Background: the insulating front of a 415 V, 16 A five-pole socket. It guides the plug's pins and houses the contacts. Heights z are from the panel.

- Face at z 40.5, inside a plug shroud of 48.8 mm bore.
- Pins on a 26.5 mm circle: 7 mm earth at the bottom, four of 5 mm at 72° steps.
- Contacts load from behind. Fingers 6.8 mm (earth 8.8), spreading up to 0.5 mm; bodies 9.5 mm (earth 11.5) with a shoulder at z 1. Mouths at z 21, neutral 23.5, earth 31.
- Stands on a housing seat at z 3, 3 mm thick, with 12.7 mm holes (earth 14.7). Matching nests in the rear cover reach z -4.75.
- Two 2.9 × 16 mm screws at x ±19.5, y 3, heads 5.5 mm, driven from the front into the cover.
- Holds a 150 N plug pull, 30 N a contact.
- Must resist arcs and flame; 50,000 a year.

Arcs burn inside this piece when a plug is pulled under load, which settles flame-retardant PA6 V0. It is injection moulded, with all holes along the pull.

- A 46 mm face plate, 3 mm thick, leaves 1.4 mm all round inside the shroud.
- Five separate tubes run back through the seat to z -4.5. Nested in the cover, they make the surface path between poles go round their ends.
- Each live tube's bore steps from 9.7 to 8.7 mm at z 1.4; the earth's is 2 mm larger. The contact's shoulder bears there: 30 N on 11 mm² is under 3 MPa, with 0.4 mm of float left.
- The live pin holes taper from 6.1 to 5.8 mm, too small for a finger or the earth pin. Funnels lead the pins in.
- Two edge notches let a screwdriver down to 4 mm ears at the seat.
- Webs and ribs, 2 mm thick, tie tubes and ears together. The thick spots are the tubes' own walls: 3.6 mm round the pin holes, over a length of 14 mm at a phase. They cool slowly and can hide voids. Running the chambers' cores on to z 34, and the earth's to z 37, would leave at most 2.7 mm.

The model, in build123d:

```python
"""Contact carrier."""

from math import cos, radians, sin, tan
from build123d import *

DRAFT, WALL, RIB_T, PLAY, BREAK = 0.6, 2.5, 2, 0.25, 0.3
PITCH_R, PHASE_PIN, EARTH_PIN, EARTH = 13.25, 5, 7, -90
NEUTRAL, *PHASES = LIVE = [EARTH + 72 * k for k in range(1, 5)]
POLES = {EARTH: EARTH_PIN} | dict.fromkeys(LIVE, PHASE_PIN)
CARRIER_D = 46
FACE_Z = 40.5
SEAT_T = 3
PLATE_T, COUNTERBORE_D, COUNTERBORE_H, EARTH_FUNNEL_D, HOLE_OVER = 3, 11, 4.5, 12, 1.2
NOTCH_D, NOTCH_X, NOTCH_Y = 9.2, 20.8, 3
SCREW_X = 19.5
SCREW_D = 2.9
EAR_T = 4
TUBE_OVER = 8.3
TUBE_END = -4.5
CHAMBER_OVER = 3.7
MOUTH_Z = {EARTH: 31, NEUTRAL: 23.5} | dict.fromkeys(PHASES, 21)  # earth, then neutral, makes first and breaks last
BODY_OVER = 4.5
SHOULDER_Z = 1
FLOAT = 0.1
END_PLAY = 0.4
BOTTOM = (Align.CENTER, Align.CENTER, Align.MIN)
SCREWS = [(side * SCREW_X, NOTCH_Y) for side in (1, -1)]
NOTCHES = [(side * NOTCH_X, NOTCH_Y) for side in (1, -1)]
EAR_Z = SEAT_T + EAR_T


def way(angle, length=1):
    return Vector(length * cos(radians(angle)), length * sin(radians(angle)))


def pole(angle):
    """The place of a contact on the pin circle. The quarter turns make no difference to the round forms here."""
    return Pos(way(angle, PITCH_R)) * Rot(0, 0, 90 * round(angle / 90))


def peg(d, base, tip, mode=Mode.ADD, lean=DRAFT):
    """Adds or cuts a drafted round form, d across at height base and narrowing toward tip."""
    length = abs(tip - base)
    with Locations(Location((0, 0, base), (0 if tip > base else 180, 0, 0))):
        Cone(d / 2, d / 2 - length * tan(radians(lean)), length, align=BOTTOM, mode=mode)


back = FACE_Z - PLATE_T
centres = [way(angle, PITCH_R) for angle in POLES]
webs = list(zip(centres, centres[1:] + centres[:1]))
stays = [(centre, Vector(NOTCHES[centre.X < 0])) for centre in centres[1:]]
ribs = [(centre, 2 * centre) for centre in centres]
with BuildPart() as carrier:
    # Ribs outside the tubes; webs between them and two screw ears on stays
    for start, end in ribs + webs + stays:
        with BuildSketch(Plane.XY.offset(back)):
            SlotCenterPoint((start + end) / 2, start, RIB_T)
        extrude(amount=SEAT_T - back, taper=DRAFT)
    with Locations(NOTCHES):
        peg(NOTCH_D, FACE_Z, SEAT_T)
    peg(CARRIER_D, FACE_Z, SEAT_T, Mode.INTERSECT)
    # Face plate and five tubes
    peg(CARRIER_D, FACE_Z, back)
    for angle, pin in POLES.items():
        with Locations(pole(angle)):
            peg(pin + TUBE_OVER, back, TUBE_END, lean=0.7)
            peg(COUNTERBORE_D + WALL, back, FACE_Z - COUNTERBORE_H - RIB_T)
    # Plug holes from the front; sleeve chambers from behind
    for angle, pin in POLES.items():
        with Locations(pole(angle)):
            peg(pin + HOLE_OVER, FACE_Z, MOUTH_Z[angle], Mode.SUBTRACT)
            peg(pin + CHAMBER_OVER, SHOULDER_Z, MOUTH_Z[angle] + END_PLAY + PLAY, Mode.SUBTRACT, lean=0.7)
            peg(pin + BODY_OVER + 3 * FLOAT, TUBE_END, SHOULDER_Z + END_PLAY, Mode.SUBTRACT)
    with Locations([pole(angle) for angle in LIVE]):
        peg(COUNTERBORE_D, FACE_Z, FACE_Z - COUNTERBORE_H, Mode.SUBTRACT)
        with Locations((0, 0, FACE_Z - COUNTERBORE_H)):
            CounterSinkHole(PHASE_PIN / 2, (PHASE_PIN + HOLE_OVER) / 2 + BREAK, PLATE_T, 90)
    with Locations(pole(EARTH) * Pos(0, 0, FACE_Z)):
        CounterSinkHole(EARTH_PIN / 2, EARTH_FUNNEL_D / 2, PLATE_T, 106)
    # The notches let a screwdriver reach the ears
    with Locations(NOTCHES):
        peg(NOTCH_D, FACE_Z, EAR_Z, Mode.SUBTRACT)
    with Locations(SCREWS):
        Cylinder(SCREW_D / 2 + 0.15, FACE_Z, mode=Mode.SUBTRACT)
    fillet(edges().group_by(Axis.Z)[-1], BREAK)

result = carrier.part
```
